This piece joins a spraying drone's folding arm to its hinge. Datum: hinge axis, x outward, z up.

- Fork: cheeks 41 apart, floor at z -22.5 from x 58 to 76; 6 mm pin in two bushes, 8 x 8, flange 12 x 1.
- Arm: 35 mm tube from x 20; M4 cross screw at x 32.
- Brake: two rings 36 x 20 x 1; disc spring 31.5 x 16.3, 1.95 high when pressed; 1.2 mm pressure plate with an 8 mm key reaching 26 mm.
- Locks: two sprung 6 x 15 bolts into the cheeks at x 88, z -21.5; a third rests on the deck, top at z 28, with the arm raised 81°. Each has a 3 mm pin 3.5 from its heel, to move it by; the two draw in 4.4, the third springs out 4.2.
- Deck slot: 41.6 wide, corners R4; its end, at x -18.2, stops the raised arm by the tail's top.
- Leads cross above the pin.

The rotor lifts 123 N at x 1,016. Wet with pesticide. 1,600 a year.

One block must be hinge, brake, lock and tube joint, so I mill it from a turned blank of 6061-T6 and anodise it. It is 40.6 mm wide, 0.2 mm clear of each cheek.

The tube is bonded 75 mm deep in a 35.1 mm bore. The waist around it is 39 mm across. At x = 70 it carries 91 N m on 2,000 mm³, or 45 MPa. A 45 mm collar beyond it rests on the fork's floor.

The head is 56 mm high, which makes room for the lock bolts below the tube. The third bolt sits at x = 34.8, where it just clears the deck when the arm is up.

Round the pin, 37 mm recesses hold the brake, one with a keyway so that the pressure plate turns with the arm. The tail is split into two ears 18 mm apart, which lets the leads pass close to the hinge axis. Its upper edges are chamfered 4 mm for the slot's round corners.

CAD program (CadQuery, mm):

```python
"""Socket."""

from math import acos, atan2, cos, hypot, radians, sin
import cadquery as cq

PIVOT_R, FOLD = 134, 81  # the arms fold up until the folded blades nearly meet
DECK_T = 2
HUB_GAP = 52
FORK_GAP = 41
FORK_NOSE = 95
FORK_FLOOR_T = 3.5
SOCKET_W, SOCKET_H, SOCKET_WAY, SOCKET_MOUTH = 40.6, 56, 21.5, 1
TAIL_R, TAIL_TOP, TAIL_BELLY, TAIL_SHOULDER, TAIL_END, TAIL_CHAMFER = 18, 22, -25.5, 21, 42, 4
WAIST_D, COLLAR_X, HEAD_X = 39, 70, 81
HEAD_HOLE_Y, HEAD_HOLE_Z, HEAD_HOLE_D, HEAD_HOLE_DEPTH = 14, 21.5, 6, 12
COLLAR_D = HUB_GAP - 2 * FORK_FLOOR_T
EAR_GAP, EAR_END, EAR_FLOOR, EAR_CORNER = 18, 8, -9, 6.5
BUSH_D = 8
BUSH_T = 1
BUSH_RECESS = 12.5
BUSH_Y = 19
FRICTION_T = 1
FRICTION_SEAT_D = 37
BRAKE_FREE = 2.45
BRAKE_SQUEEZE = 0.5
BRAKE_GUIDE = 16
PRESSURE_T, PRESSURE_PLAY, KEY_W, KEY_R, KEY_ANGLE = 1.2, 0.2, 8, 26, -35  # the pressure plate's key turns it with the arm
FRICTION_Y = FORK_GAP / 2 - FRICTION_T
BRAKE_Y = FRICTION_Y - PRESSURE_T - BRAKE_FREE + BRAKE_SQUEEZE
LATCH_X = 88
LATCH_Z = -21.5
LATCH_BORE = 6
LATCH_TIP = 24.5
LATCH_TRAVEL = 4.4
LATCH_TAKE_UP = 1
BOLT_L = 15
BOLT_PIN_D = 3
BOLT_PIN_UP = 3.5
BOLT_SLOT_W = 3.1
COIL_FITTED = 2 * (LATCH_TIP - BOLT_L)
CATCH_X, CATCH_IN, CATCH_OUT = round((HUB_GAP / 2 + DECK_T + LATCH_BORE / 2 - LATCH_Z * cos(radians(FOLD))) / sin(radians(FOLD)), 1), 0.5, 4.2
CATCH_HEEL = BOLT_L - FORK_GAP / 2
TUBE_SEAT = 35.1
TUBE_START = PIVOT_R + 20
TUBE_SCREW_X = (32, -39)


def tail(half_width):
    """The socket's tail from the side: a round nose about the pivot, with flanks that run out to its top and its belly."""
    def touch(z):
        lean = atan2(abs(z), TAIL_SHOULDER) + acos(TAIL_R / hypot(TAIL_SHOULDER, z))
        return TAIL_R * cos(lean), TAIL_R * sin(lean) * z / abs(z)

    return (
        cq.Workplane("XZ")
        .moveTo(*touch(TAIL_TOP))
        .threePointArc((-TAIL_R, 0), touch(TAIL_BELLY))
        .lineTo(TAIL_SHOULDER, TAIL_BELLY)
        .lineTo(TAIL_END, TAIL_BELLY)
        .lineTo(TAIL_END, TAIL_TOP)
        .lineTo(TAIL_SHOULDER, TAIL_TOP)
        .close()
        .extrude(half_width, both=True)
    )


def ear_slot():
    return (
        cq.Workplane("XY", origin=(EAR_END - 1.5 * TAIL_R, 0, EAR_FLOOR))
        .rect(3 * TAIL_R, EAR_GAP)
        .extrude(SOCKET_H)
        .edges("|Z")
        .fillet(EAR_CORNER)
    )


def friction_seat(y, depth, keyed=False):
    """Round the pivot, and open to the tail's flanks."""
    seat = (
        cq.Workplane("XZ", origin=(0, y, 0))
        .circle(FRICTION_SEAT_D / 2)
        .extrude(depth)
        .moveTo(EAR_END - 0.75 * EAR_END, 0)
        .rect(1.5 * EAR_END, SOCKET_H)
        .extrude(depth)
    )
    if keyed:
        length = KEY_R + PRESSURE_PLAY
        angle = radians(KEY_ANGLE)
        key = (
            cq.Workplane("XZ", origin=(0, y, 0))
            .moveTo(length / 2 * cos(angle), length / 2 * sin(angle))
            .slot2D(length, KEY_W + PRESSURE_PLAY, KEY_ANGLE)
            .extrude(depth)
        )
        seat = seat.union(key)
    return seat


LATCH_PIN_Y, CATCH_PIN_Y = LATCH_TIP - BOLT_L + BOLT_PIN_UP, CATCH_HEEL - BOLT_PIN_UP


def latch_slots():
    return (
        cq.Workplane("YZ", origin=(LATCH_X, 0, 0))
        .pushPoints([(side * (LATCH_PIN_Y + (LATCH_TAKE_UP - LATCH_TRAVEL) / 2), LATCH_Z) for side in (-1, 1)])
        .slot2D(LATCH_TRAVEL + LATCH_TAKE_UP + BOLT_PIN_D, BOLT_SLOT_W)
        .extrude(FORK_NOSE - LATCH_X)
    )


def catch_slot():
    return (
        cq.Workplane("XY", origin=(CATCH_X, CATCH_PIN_Y + (CATCH_IN - CATCH_OUT) / 2, LATCH_Z))
        .slot2D(CATCH_IN + CATCH_OUT + BOLT_PIN_D, BOLT_SLOT_W, 90)
        .extrude(-LATCH_BORE)
    )


w = SOCKET_W / 2
waist = cq.Workplane("YZ", origin=(TAIL_END, 0, 0)).circle(WAIST_D / 2).extrude(COLLAR_X - TAIL_END)
collar = cq.Workplane("YZ", origin=(COLLAR_X, 0, 0)).circle(COLLAR_D / 2).extrude(HEAD_X - COLLAR_X)  # rests on the fork's floor
socket = (
    waist.union(collar)
    .intersect(cq.Workplane("XY").box(2 * FORK_NOSE, SOCKET_W, SOCKET_H))
    .union(tail(w))
)
for side in (1, -1):  # chamfers clear the round corners of the deck's slot
    corner = [(side * (w - TAIL_CHAMFER), TAIL_TOP), (side * w, TAIL_TOP), (side * w, TAIL_TOP - TAIL_CHAMFER)]
    socket = socket.cut(cq.Workplane("YZ").polyline(corner).close().extrude(TAIL_END, both=True))
socket = socket.union(
    cq.Workplane("YZ", origin=(HEAD_X, 0, 0)).rect(SOCKET_W, SOCKET_H).extrude(FORK_NOSE - HEAD_X)
)

# XZ faces -y
socket = socket.cut(friction_seat(-FRICTION_Y, w)).cut(friction_seat(BRAKE_Y, -w, keyed=True))
socket = socket.union(
    cq.Workplane("XZ", origin=(0, BRAKE_Y, 0)).circle(BRAKE_GUIDE / 2).extrude(BRAKE_Y - BUSH_Y)
)
socket = socket.cut(cq.Workplane("XZ", origin=(0, -BUSH_Y, 0)).circle(BUSH_RECESS / 2).extrude(BUSH_T))

nose = cq.Workplane("YZ", origin=(FORK_NOSE, 0, 0))
socket = (
    socket
    .cut(nose.circle(SOCKET_WAY / 2).extrude(-(FORK_NOSE + TAIL_R)))
    .cut(nose.circle(TUBE_SEAT / 2).extrude(-(PIVOT_R + FORK_NOSE - TUBE_START)))
    .cut(cq.Workplane(obj=cq.Solid.makeCone(
        TUBE_SEAT / 2, TUBE_SEAT / 2 + SOCKET_MOUTH, SOCKET_MOUTH,
        pnt=cq.Vector(FORK_NOSE - SOCKET_MOUTH, 0, 0), dir=cq.Vector(1, 0, 0),
    )))
    .cut(
        nose.pushPoints([(-HEAD_HOLE_Y, HEAD_HOLE_Z), (HEAD_HOLE_Y, HEAD_HOLE_Z)])
        .circle(HEAD_HOLE_D / 2)
        .extrude(-HEAD_HOLE_DEPTH)
    )
)

socket = (
    socket
    .cut(ear_slot())
    .cut(cq.Workplane("XZ").circle(BUSH_D / 2).extrude(SOCKET_W, both=True))
    .cut(cq.Workplane("XZ", origin=(LATCH_X, 0, LATCH_Z)).circle(LATCH_BORE / 2).extrude(SOCKET_W, both=True))
    .cut(
        cq.Workplane("XZ", origin=(CATCH_X, -w, LATCH_Z))
        .circle(LATCH_BORE / 2)
        .extrude(-(w + CATCH_HEEL + COIL_FITTED))
    )
    .cut(latch_slots())
    .cut(catch_slot())
    .cut(cq.Workplane("XY", origin=(TUBE_SCREW_X[0], 0, TAIL_TOP)).circle(4 / 2).extrude(-TAIL_TOP))
)

result = socket
```
